To tip a gripper through 90 degrees, an air cylinder pushes a round toothed bar past a gear on the wrist's shaft. The bar is 25 mm thick, with module 2 teeth at 20 degrees cut 4.5 mm deep into its side; its pitch line lies 32 mm from the shaft's axis. The shaft is 25 mm, with an 8 x 7 x 32 key at the gear's middle. From that middle, spacers bear on the gear at ±22 mm. The housing's bore is 72 mm wide, but only 47 mm from 13 mm outward on one side. Full air pressure pushes with 4,020 N. 120 wrists are built a year.

The pitch radius gives 32 teeth and a tip diameter of 68 mm, which turns freely in the 72 mm bore.

A tooth cut into a round bar is narrow at its tip and about 19 mm wide at its root. A face of 20 mm covers all of it and ends 3 mm before the bore narrows.

At the pitch line only about 13.4 mm touch, so the root sees 4,020 / (13.4 x 2 x 0.36) = 417 MPa. The gear is therefore 42CrMo4, turned, broached and hobbed, with induction hardened teeth and a ground bore.

The hub is 44 mm long, from spacer to spacer, and holds the whole key. Its diameter of 44 mm clears the narrow bore by 1.5 mm all round and leaves 6.2 mm over the keyway.

The part in CadQuery (millimetres):

```python
"""Wrist pinion."""

import math
import cadquery as cq

LEAD_IN = 0.5
KEY = 8
KEYWAY_TOP = 15.8
MODULE, BACKLASH, PRESSURE_ANGLE = 2, 0.1, 20
TOOTH = math.pi * MODULE
SHAFT = 25
WRIST_TEETH = 32
WRIST_FACE = 20
WRIST_HUB = 44
WRIST_HUB_L = 44


def gear(teeth, width):
    """An involute spur gear, centred on the origin, with a tooth on +x."""
    pitch_r, angle = teeth * MODULE / 2, math.radians(PRESSURE_ANGLE)
    base, root, tip = pitch_r * math.cos(angle), pitch_r - 1.25 * MODULE, pitch_r + MODULE

    def polar(r, tooth, offset=0):
        a = 2 * math.pi * tooth / teeth + offset
        return r * math.cos(a), r * math.sin(a)

    def flank(r, tooth, side):
        roll = math.acos(min(base / r, 1))
        half = (TOOTH / 2 - BACKLASH) / (2 * pitch_r) + math.tan(angle) - angle - math.tan(roll) + roll
        return polar(r, tooth, side * half)

    profile = cq.Workplane("XY").moveTo(*flank(root, 0, -1))
    for k in range(teeth):
        profile = (
            profile.lineTo(*flank(base, k, -1))
            .threePointArc(flank(pitch_r, k, -1), flank(tip, k, -1))
            .threePointArc(polar(tip, k), flank(tip, k, 1))
            .threePointArc(flank(pitch_r, k, 1), flank(base, k, 1))
            .lineTo(*flank(root, k, 1))
            .threePointArc(polar(root, k + 0.5), flank(root, k + 1, -1))
        )
    return profile.close().extrude(width / 2, both=True)


def make_wrist_pinion():
    hub = (
        cq.Workplane("XY")
        .circle(WRIST_HUB / 2)
        .extrude(WRIST_HUB_L / 2, both=True)
        .faces("<Z or >Z")
        .edges()
        .chamfer(LEAD_IN)
    )
    keyway = cq.Workplane("XY").box(KEYWAY_TOP, KEY, WRIST_HUB_L, centered=(False, True, True))
    return (
        gear(WRIST_TEETH, WRIST_FACE)
        .union(hub)
        .faces(">Z")
        .workplane(origin=(0, 0, 0))
        .hole(SHAFT)
        .faces("<Z or >Z")
        .edges(cq.selectors.RadiusNthSelector(0))
        .chamfer(LEAD_IN)
        .cut(keyway)
    )


result = make_wrist_pinion()
```
